The front edge of a toy's remote has an opening on the seam between its two shells, right before the 2.4 GHz aerial, and a coloured piece is to fill it without shielding the radio. The opening is 19.3 mm wide and 5.9 mm high. From a line 0.8 mm inside the shell's outer edge at the middle, the shells' ribs offer a stop at each side of the opening, facing inward 2.65 mm behind the line, and one in the middle, facing outward about 4.2 mm behind it. The piece must not rattle or be pulled out by a child, and it is laid in before the shells close; 200,000 a year.

The shells can do the holding, so the trim needs no fastener. It has an ear at each side, 1.3 mm long and 1.2 mm thick, which sits behind the side stops while the middle rib bears on its back. Once the shells are closed it can move neither way by more than a few tenths of a millimetre. With ears and stops alone it would rattle: they leave about 0.3 mm of play in depth and at least as much in height, and nothing would press on it. So its upper and lower faces each have two crush ribs, 0.3 mm high and running from the back as far as the line, which the shells squeeze by about 0.1 mm as they close. Their grip also keeps it from sliding in depth.

The body is 19 x 5.6 mm, which leaves 0.15 mm all round, except at the ribs. Its front face bulges by 1 mm and stands about 1 mm proud of the shell, following the curved edge.

ABS lets the radio through, and moulded in colour it needs no paint. Two pockets from behind, one at each side of a central web, keep the walls between about 1 and 2 mm, so that the visible face does not sink. The web gives the middle rib something to bear on.

The model, in build123d:

```python
"""Aerial trim."""

from build123d import *

DRAFT = 0.7  # degrees, on all faces along the pull but those of the short ears
TRIM_W = 19
TRIM_BULGE = 1
KEY_H = 5.6
KEY_PROUD = 1
KEY_BACK = -4
KEY_EAR = 1.3
KEY_EAR_T = 1.2
TRIM_RIB_X, TRIM_RIB_H = 6, 0.3  # crush ribs: from the middle, height. The shells squeeze them by about 0.1


def pad(outline, z0, z1, draft=DRAFT):
    """An outline (corners or a sketch) at z0, extruded to z1 and narrowing on the way."""
    if isinstance(outline, list):
        area = sum(a[0] * b[1] - a[1] * b[0] for a, b in zip(outline, outline[1:] + outline[:1]))
        face = Face(Wire.make_polygon([(x, y, 0) for x, y in (outline if area > 0 else outline[::-1])]))
    else:
        face = outline.faces()[0]
    if face.normal_at().Z * (z1 - z0) < 0:
        face = -face
    with BuildPart() as part:
        extrude(Pos(0, 0, z0) * face, abs(z1 - z0), taper=draft)
    return part.part


def block(x0, x1, y0, y1, z0, z1, draft=DRAFT):
    return pad([(x0, y0), (x1, y0), (x1, y1), (x0, y1)], z0, z1, draft)


def rounded(x0, x1, y0, y1, r, z0, z1, draft=DRAFT):
    with BuildSketch() as plan:
        with Locations(((x0 + x1) / 2, (y0 + y1) / 2)):
            RectangleRounded(x1 - x0, y1 - y0, r)
    return pad(plan.sketch, z0, z1, draft)


width = TRIM_W
bulge = TRIM_BULGE

with BuildPart() as part:
    add(rounded(-width / 2, width / 2, -KEY_H / 2, KEY_H / 2, 1, 0, bulge + KEY_PROUD - KEY_BACK + 0.5).rotate(Axis.X, -90).translate((0, KEY_BACK, 0)))
    with BuildSketch():
        with BuildLine():
            ThreePointArc((-width / 2, KEY_PROUD), (0, KEY_PROUD + bulge), (width / 2, KEY_PROUD))
            Polyline((width / 2, KEY_PROUD), (width / 2, 9), (-width / 2, 9), (-width / 2, KEY_PROUD))
        make_face()
    extrude(amount=KEY_H, both=True, mode=Mode.SUBTRACT)
    with Locations((0, KEY_BACK + KEY_EAR_T / 2, 0)):
        Box(width + 2 * KEY_EAR, KEY_EAR_T, KEY_H - 2.2)  # ears
    for x in (-TRIM_RIB_X, TRIM_RIB_X):  # sharp crush ribs on the upper and lower faces, from the back as far as the line
        for side in (-1, 1):
            root, tip = side * (KEY_H / 2 - 0.2), side * (KEY_H / 2 + TRIM_RIB_H)
            add(pad([(x - 0.5, root), (x + 0.5, root), (x, tip)], 0, -KEY_BACK).rotate(Axis.X, -90).translate((0, KEY_BACK, 0)))
    for side in (-1, 1):  # cored on both sides of the web that the shells' middle rib bears on
        add(block(side * 0.6, side * (width / 2 - 1.2), 1.2 - KEY_H / 2, KEY_H / 2 - 1.2, 0, KEY_PROUD - KEY_BACK - 0.9).rotate(Axis.X, -90).translate((0, KEY_BACK, 0)), mode=Mode.SUBTRACT)

result = part.part
```
